- Inside a tubular mop roller, this part takes the drive from the motor's shaft to the tube.
- Tube: aluminium, 44 mm bore; the part stays in it for good.
- Shaft: 8 mm in diameter, with a flat 3 mm from its axis that runs 14 mm back from the tip.
- A fixed motor housing faces the part, 16 mm behind the shaft's tip.
- Staff pull the roller off the shaft by hand and push it back on every day.
- Torque 0.8 N·m, peak 2 N·m, at 300 rpm.
- Water and detergent may get in.
- 1,500 a year.

Daily pushing on and off asks for a bore that leads the shaft in and carries the flat's shape without machining. A moulding gives both, and glass-filled nylon has the strength for the flat.

The part is 13 mm long, so it stays on the 14 mm flat and 3 mm clear of the fixed housing. A 2.5 mm floor joins a boss of 13 mm to a rim of 43.94 mm, which is bonded into the tube. Six ribs, 1.8 mm thick at the floor and 1.55 mm at their tops, carry the torque from boss to rim. Thin walls keep the moulding from sinking, and their roots are rounded.

The bore is 8.16 mm at the shaft's tip and widens by 0.55° a side toward the motor. The mould needs that draft, and it guides the shaft in.

At 2 N·m the shaft presses on half the flat with about 1,140 N. Over the full 13 mm that is a mean of 33 MPa. The draft shortens the contact, so wear here has to be tested.

The model, in FreeCAD:

```python
"""Roller web. Bonded into the roller's tube; its bore has the flat of the motor's shaft."""

import math

import FreeCAD as App
import Part
from FreeCAD import Vector

WALL = 2.5
MOP_CORE = 48
DRAFT = 1
ROOT_R = 1.2
RIB_ROOT_R = 0.5


def spun(points):
    """Revolves corners (r, z) or (r, z, fillet radius) about z."""
    corners = [Vector(p[0], 0, p[1]) for p in points]
    profile = Part.Face(Part.makePolygon(corners + corners[:1]))
    solid = profile.revolve(Vector(0, 0, 0), Vector(0, 0, 1), 360)
    for r, z, radius in (p for p in points if len(p) > 2):
        edges = [
            e for e in solid.Edges
            if abs(e.Length - 2 * math.pi * r) < 0.001
            and e.CenterOfMass.distanceToPoint(Vector(0, 0, z)) < 0.001
        ]
        solid = solid.makeFillet(radius, edges)
    return solid


def rib(x, length, width, height, angle):
    """A drafted rib from x outwards, turned about z."""
    foot = width / 2
    top = foot - height * math.tan(math.radians(DRAFT))
    section = Part.makePolygon([
        Vector(x, -foot, 0),
        Vector(x, foot, 0),
        Vector(x, top, height),
        Vector(x, -top, height),
        Vector(x, -foot, 0),
    ])
    solid = Part.Face(section).extrude(Vector(length, 0, 0))
    return solid.rotated(Vector(0, 0, 0), Vector(0, 0, 1), angle)


def d_wire(radius, flat, z):
    """A circle about z, cut off by a flat at x = flat."""
    y = math.sqrt(radius**2 - flat**2)
    start, end = Vector(flat, y, z), Vector(flat, -y, z)
    arc = Part.Arc(start, Vector(-radius, 0, z), end)
    return Part.Wire([arc.toShape(), Part.LineSegment(end, start).toShape()])


WEB_L = 13

rim = MOP_CORE / 2 - 2.03
body = spun([(0, 0), (rim, 0), (rim - 0.15, WEB_L), (rim - 2.3, WEB_L), (rim - 2.5, WALL, ROOT_R), (6.7, WALL, ROOT_R), (6.5, WEB_L), (0, WEB_L)])
ribs = [rib(13.2 - 15 / 2, 15, 1.9, WEB_L - 3, angle) for angle in range(30, 360, 60)]
web = body.fuse(ribs).removeSplitter()

# The ribs' roots are the edges that lie on both the body and a rib
all_ribs = Part.makeCompound(ribs)
roots = []
for edge in web.Edges:
    middle = Part.Vertex(edge.valueAt((edge.FirstParameter + edge.LastParameter) / 2))
    if middle.distToShape(body)[0] < 0.001 and middle.distToShape(all_ribs)[0] < 0.001:
        roots.append(edge)
web = web.makeFillet(RIB_ROOT_R, roots)

growth = WEB_L * math.tan(math.radians(0.55))
bore = Part.makeLoft([d_wire(4.08, 3.08, 0), d_wire(4.08 + growth, 3.08 + growth, WEB_L)], True, True)
web = web.cut(bore)

result = web
Part.show(result)
```
